One cover closes each front arm of a small drone from below and is also its landing leg: 600,000 a year, the same piece left and right. Origin on the rotor axis in the arm's top face, x outward, z up.

- Arm: channel 9 mm wide inside, lower edge at z −11.5, to be closed inward to x −50. Its pod is 20 mm across, 18 mm inside. The walls are cut away for the cover from x −12.1 to −7.9 up to z −9, and outward of x 4.9 up to z −7.2.
- Screws, 1.4 x 6 mm, go up into bosses at (−40, 0), face z −8.6; (−10, ±6.6), z −9; (8.9, ±4.5), z −7.2.
- Motor: 8 mm can, x −10.5 to −26.5, axis z −5.75. The arm holds its upper half; clamp it. It needs cooling air, which enters by six 2.6 mm holes in the arm's top, above the can.
- Lower rotor bush, 3 x 2.5 mm, flange face z −8.2, in line with one in the arm.
- Propeller guard: slot 4.4 x 2.2 mm, middle z −10.2, floor at x 9.9, with a 0.8 mm step at z −7.2 for its hook.
- Ground at z −41.5; falls from 1 m.

The bush is what makes this more than a lid, because it must line up with its partner in the arm. Two lips, 2 mm high, enter the pod with 0.2 mm of play, and four fine ribs on them crush by 0.03 mm to centre the cover. The bush itself presses into a six-sided seat.

I mould it in ABS with a 1.1 mm floor. Two saddles rise to the motor, bored 0.05 mm high so that the screws pinch the can. Four 2.6 mm holes between the ribs let the downwash out beneath it.

The leg tapers from 7.8 x 10.2 mm at the pod to 5.4 x 6.4 mm at the ground. It is cored from above to save plastic and cooling time, and 3 mm stays solid at the foot, where it lands. The core starts 2.7 mm from the axis, just clear of the bush's boss. The guard's slot faces outward, so it takes the tool's single slide.

The model, in CadQuery:

```python
"""Front arm cover."""

import math
import cadquery as cq

WALL = 1.0
DRAFT = 0.7
PLAY = 0.1  # a side, between mouldings that nest
# in the arm's frame: origin on the rotor axis in the arm's top face, x outward, y rearward
LEG_END, COVER_END = -41.5, -50
ARM_W = 11
ARM_H = 11.5
POD_D, POD_TOP_D, POD_TOP, POD_BOTTOM = 20, 19.2, 0.5, -12.6
VENT_D, VENT_FIRST, VENT_PITCH = 2.6, 12.5, 4.9
EARS = [(-10, 6.6), (-10, -6.6)]
EAR_D = 4
EAR_TOP = -9
LUG_SCREWS = [(8.9, 4.5), (8.9, -4.5)]
LUG_R = 12.2
LUG_FROM = 5
LUG_TOP = -7.2
LUG_SEAT = -10.3
GUARD_SLOT, GUARD_STEP = (4.4, 2.2, -10.2, 9.9), 0.8  # width, height, middle, floor: takes the tongue of a propeller guard, which hooks over the step
COVER_T, COVER_SCREW, COVER_SEAT, COVER_BOSS_TOP = 1.1, (-40, 0), -10, -8.6
LEG = [(4.2, 7.8, 10.2, 3.5), (3.5, 5.4, 6.4, 2)]  # at the pod and at the floor: middle, length, width, corner
LEG_CORE, LEG_CORE_END = [(4.9, 4.4, 7.6, 2), (4.15, 2.2, 4.4, 0.9)], -38.5
PILOT_X, PILOT_H, PILOT_PLAY = (-6, 3.9), 2, 0.2  # two lips centre the cover in the pod, and so the lower bush under the upper
CRUSH_RIBS, CRUSH_RIB_D, CRUSH_RIB_BITE = (70, 126, -70, -126), 0.8, 0.03  # by four fine ribs at these angles, which take up the scatter
COVER_RIB_TOP, COVER_RIB_X, SADDLE_TOP = -8.7, (-36, -10), -7.6
COVER_VENTS = [(-VENT_FIRST - k * VENT_PITCH, y) for k in (1, 2) for y in (1.8, -1.8)]  # the downwash leaves here when it has passed the motor
MOTOR_D = 8
MOTOR_L = 16
MOTOR_FACE, MOTOR_Z = -10.5, -ARM_H / 2
SADDLES, MOTOR_SQUEEZE = (-14.95, -24.8), 0.05  # the screws clamp the can between saddles in the arm and in its cover
BUSH_D = 3
BUSH_FLANGE = 0.4
LOWER_BUSH = -8.2
CRUSH = 0.08  # a bush flattens the six sides of its seat by so much across
SMALL = dict(clear=1.6, recess=2.9)


def rib(a, b, z0, z1, thick=WALL):
    """A drafted wall from a to b, along x or y, that has its thickness at z1, its free edge."""
    spread = 2 * (z1 - z0) * math.tan(math.radians(DRAFT))
    length, width = abs(b[0] - a[0]) or thick, abs(b[1] - a[1]) or thick
    return (
        cq.Workplane("XY", origin=((a[0] + b[0]) / 2, (a[1] + b[1]) / 2, z0))
        .rect(length + spread, width + spread)
        .extrude(z1 - z0, taper=DRAFT)
    )


def boss(spots, d, z0, z1, taper=DRAFT):
    """Round bosses or cored holes from z0 to z1; d is the diameter at z1, the narrow end."""
    height, way = abs(z1 - z0), cq.Vector(0, 0, math.copysign(1, z1 - z0))
    if taper:
        root = d / 2 + height * math.tan(math.radians(taper))
        solid = cq.Solid.makeCone(root, d / 2, height, cq.Vector(0, 0, 0), way)
    else:
        solid = cq.Solid.makeCylinder(d / 2, height, cq.Vector(0, 0, 0), way)
    return (
        cq.Workplane("XY", origin=(0, 0, z0))
        .pushPoints(spots)
        .eachpoint(lambda loc: solid.moved(loc), True)
    )


def block(x, y, z):
    """A plain box between two values of each coordinate."""
    return cq.Workplane("XY", origin=(x[0], y[0], z[0])).box(
        x[1] - x[0], y[1] - y[0], z[1] - z[0], centered=False
    )


def turned(points):
    return cq.Workplane("XZ").polyline(points).close().revolve()


def pod_bore(z, wall=WALL):
    """The pod's inner radius at that height."""
    return (POD_D + (POD_TOP_D - POD_D) * (z + ARM_H) / (POD_TOP + ARM_H)) / 2 - wall


def lug_outline():
    """A sector of the lug's circle between two sloping sides, with rounded outer corners."""
    slope = (8.65 - 6.2) / (13 - LUG_FROM)
    rise = 8.65 + slope * LUG_FROM
    x = (rise * slope + math.sqrt(LUG_R**2 * (1 + slope**2) - rise**2)) / (1 + slope**2)
    y = rise - slope * x
    return (
        cq.Sketch()
        .segment((LUG_FROM, 8.65), (LUG_FROM, -8.65))
        .segment((LUG_FROM, -8.65), (x, -y))
        .arc((x, -y), (LUG_R, 0), (x, y))
        .segment((x, y), (LUG_FROM, 8.65))
        .assemble()
        .vertices(">X")
        .fillet(2)
        .reset()
    )


def leg_loft(rows, z0, z1):
    """A straight-sided loft between two rounded rectangles."""
    sections = [
        cq.Sketch()
        .rect(length, width)
        .vertices()
        .fillet(corner)
        .reset()
        .moved(cq.Location(cq.Vector(middle, 0, z)))
        for (middle, length, width, corner), z in zip(rows, (z0, z1))
    ]
    return cq.Workplane("XY").placeSketch(*sections).loft(ruled=True)


def make_front_arm_cover():
    """Closes an arm from below, clamps its motor and carries the rotor shaft's lower bush; the front ones have the legs."""
    half, floor = ARM_W / 2 - WALL - PLAY / 2, -ARM_H + COVER_T
    strip = block((COVER_END, -7), (-half, half), (-ARM_H, floor))

    # lips
    top = -ARM_H + PILOT_H

    def rim(z):
        return pod_bore(z) - PILOT_PLAY

    lips = turned([
        (rim(-ARM_H), -ARM_H),
        (rim(top - 0.5), top - 0.5),
        (rim(top) - 0.3, top),
        (rim(top) - WALL, top),
        (rim(top) - WALL - 0.1, -ARM_H),
    ]).intersect(block(PILOT_X, (-POD_D, POD_D), (-ARM_H, top)))
    reach = pod_bore(top - 0.8) + CRUSH_RIB_BITE - CRUSH_RIB_D / 2
    ribs = [(reach * math.cos(math.radians(a)), reach * math.sin(math.radians(a))) for a in CRUSH_RIBS]
    lips = lips.union(boss(ribs, CRUSH_RIB_D, -ARM_H, top - 0.8, 1.9))
    lips = lips.union(boss(ribs, 0.2, top - 0.8, top - 0.25, 28))

    # cradle
    motor = (
        cq.Workplane("YZ", origin=(MOTOR_FACE, 0, 0))
        .center(0, MOTOR_Z + MOTOR_SQUEEZE)
        .circle(MOTOR_D / 2)
        .extrude(-MOTOR_L)
    )
    first, second = (rib((x, PLAY - half), (x, half - PLAY), floor - 0.5, SADDLE_TOP) for x in SADDLES)
    cradle = first.union(second).cut(motor)
    for side in (1, -1):
        cradle = cradle.union(rib(*((x, side * (half - 0.65)) for x in COVER_RIB_X), floor - 0.5, COVER_RIB_TOP, 1.2))
        cradle = cradle.union(
            rib((EARS[0][0], side * (half - 0.9)), (EARS[0][0], side * EARS[0][1]), floor - 0.5, EAR_TOP - PLAY, 2.6)
        )

    # cover
    lug = cq.Workplane("XY", origin=(0, 0, -ARM_H)).placeSketch(lug_outline())
    cover = (
        turned([
            (0, POD_BOTTOM),
            (POD_D / 2 - 0.4, POD_BOTTOM),
            (POD_D / 2, POD_BOTTOM + 0.4),
            (POD_D / 2, -ARM_H),
            (0, -ARM_H),
        ])
        .union(lug.extrude(POD_BOTTOM + ARM_H, taper=8))
        .union(lug.extrude(LUG_TOP + ARM_H, taper=DRAFT))
        .cut(boss([(0, 0)], POD_D - 2 * WALL, LUG_TOP, -ARM_H))
        .union(boss(LUG_SCREWS, SMALL["recess"] + 1.9, -ARM_H, LUG_TOP))
        .union(strip)
        .union(lips)
        .union(cradle)
        .union(block((EARS[0][0] - EAR_D / 2, EARS[0][0] + EAR_D / 2), (EARS[1][1], EARS[0][1]), (-ARM_H, floor)))
        .union(boss(EARS, EAR_D, -ARM_H, EAR_TOP, 0))
        .union(boss([COVER_SCREW], SMALL["recess"] + 2, floor, COVER_BOSS_TOP, 0))
        .union(boss([(0, 0)], BUSH_D + 2, -ARM_H, LOWER_BUSH - BUSH_FLANGE))
    )

    # leg
    leg = leg_loft(LEG, POD_BOTTOM, LEG_END).faces("<Z").edges().fillet(1.3)
    cover = cover.union(leg).cut(leg_loft(LEG_CORE, -ARM_H, LEG_CORE_END))

    # bush seat, with a chamfer in its mouth
    seat = LOWER_BUSH - BUSH_FLANGE
    hexagon = (
        cq.Workplane("XY", origin=(0, 0, seat))
        .polygon(6, (BUSH_D - CRUSH) / math.cos(math.pi / 6))
        .extrude(-ARM_H - seat)
    )
    cover = cover.cut(hexagon).cut(boss([(0, 0)], BUSH_D - CRUSH, seat, seat - 0.3, 45))

    # vents and screws
    cover = (
        cover.cut(boss(COVER_VENTS, VENT_D, -ARM_H, floor, 0))
        .cut(boss([COVER_SCREW], SMALL["recess"], -ARM_H, COVER_SEAT, 0))
        .cut(boss(LUG_SCREWS, SMALL["recess"], POD_BOTTOM, LUG_SEAT))
        .cut(boss(EARS, SMALL["recess"], POD_BOTTOM, -ARM_H, 0))
        .cut(boss([COVER_SCREW, *EARS, *LUG_SCREWS], SMALL["clear"], POD_BOTTOM, LUG_TOP, 0))
    )

    # guard slot and step
    width, height, z, slot_floor = GUARD_SLOT
    across = (-width / 2, width / 2)
    return cover.cut(block((slot_floor, LUG_R + 1), across, (z - height / 2, z + height / 2))).cut(
        block((POD_D / 2 + PLAY, LUG_R + 1), across, (LUG_TOP - GUARD_STEP, LUG_TOP))
    )


result = make_front_arm_cover()
```
